So that a spray lance can come off for transport, this part ends its carbon tube, 10 mm outside and 8 mm inside, and plugs into a pivot block that feeds it water with detergent at up to 22 bar. Measured from the tube's end into the block, the socket is 10.2 mm wide as far as 8 mm, then narrows in a 118° cone, 0.36 mm long, to 9 mm, and keeps that width as far as 17 mm; a thumb screw with a 4 mm tip comes in from the side at 4 mm and must hold the lance against the pressure. Flow is 8 L/min, the lance is plugged in and out daily, and 600 are needed a year.

The plug must seal, hold and survive daily handling in detergent. It is round throughout, so I turn it from stainless 303, which cuts cleanly.

A spigot of 7.9 x 25 mm is bonded into the tube. Pressure on the 9 mm seal pushes with 63.6 mm² x 2.2 MPa = 140 N. Spread over 620 mm² of glue, that is only 0.23 MPa.

The first 8 mm behind the tube is 10 mm in diameter and carries a groove 4.2 mm wide, down to 8 mm, for the thumb screw. The groove runs all round, so the lance can go in at any angle.

The nose beyond is thinner, 8.94 mm, with a 6.5 x 1.5 mm O-ring at 12.5 mm. The ring is 9.5 mm across when free, so it passes the screw's hole in the 10.2 mm bore without being cut. In the 9 mm bore it has 1.25 mm of room, a squeeze of 17 %. A 5 mm bore carries the water.

The model, in FreeCAD:

```python
"""Lance plug. The tube's end is at z = 0; the spigot points up into the tube, and depths into the block run down, to -z."""

import FreeCAD as App
import Part
from FreeCAD import Vector

LANCE_D = 10
LANCE_WALL = 1
LANCE_SPIGOT = 25
LANCE_PLUG_L, LANCE_CATCH = 16, (4, 4.2, 8)  # the lance plugs in; a thumb screw enters a groove (place, width, floor)
LANCE_NOSE, LANCE_RING, LANCE_RING_AT = (9, 8), (6.5, 1.5), 12.5  # the plug's nose is thinner, so that its O-ring passes the screw's hole untouched


def half_section(points):
    """The face that is revolved, from (radius, place along the axis)."""
    corners = [Vector(r, 0, z) for r, z in points]
    return Part.Face(Part.makePolygon(corners + corners[:1]))


def groove(shape, span, floor, d):
    """Cuts a groove into a round of diameter d, down to diameter floor."""
    low, high = span
    section = half_section([(floor / 2, low), (floor / 2, high), (d / 2 + 1, high), (d / 2 + 1, low)])
    return shape.cut(section.revolve(Vector(0, 0, 0), Vector(0, 0, 1), 360))


TRUNNION_BORE = 5
END_R = LANCE_D / 2 - LANCE_WALL - 0.05
END_OUTSIDE = [(END_R - 0.5, LANCE_SPIGOT), (END_R, LANCE_SPIGOT - 0.5), (END_R, 0)]
LANCE_NOSE_R, LANCE_STEP = LANCE_NOSE[0] / 2 - 0.03, LANCE_NOSE[1] - LANCE_PLUG_L
LANCE_PLUG_OUTSIDE = [*END_OUTSIDE, (LANCE_D / 2, 0), (LANCE_D / 2, LANCE_STEP), (LANCE_NOSE_R, LANCE_STEP - 0.3), (LANCE_NOSE_R, 0.5 - LANCE_PLUG_L), (LANCE_NOSE_R - 0.5, -LANCE_PLUG_L)]
LANCE_PLUG_GROOVES = [((-at - width / 2, -at + width / 2), floor) for at, width, floor in (LANCE_CATCH, (LANCE_RING_AT, 2, LANCE_RING[0]))]

section = half_section([(TRUNNION_BORE / 2, LANCE_SPIGOT), *LANCE_PLUG_OUTSIDE, (TRUNNION_BORE / 2, -LANCE_PLUG_L)])
plug = section.revolve(Vector(0, 0, 0), Vector(0, 0, 1), 360)
for span, floor in LANCE_PLUG_GROOVES:
    plug = groove(plug, span, floor, LANCE_D)

result = plug
Part.show(result)
```
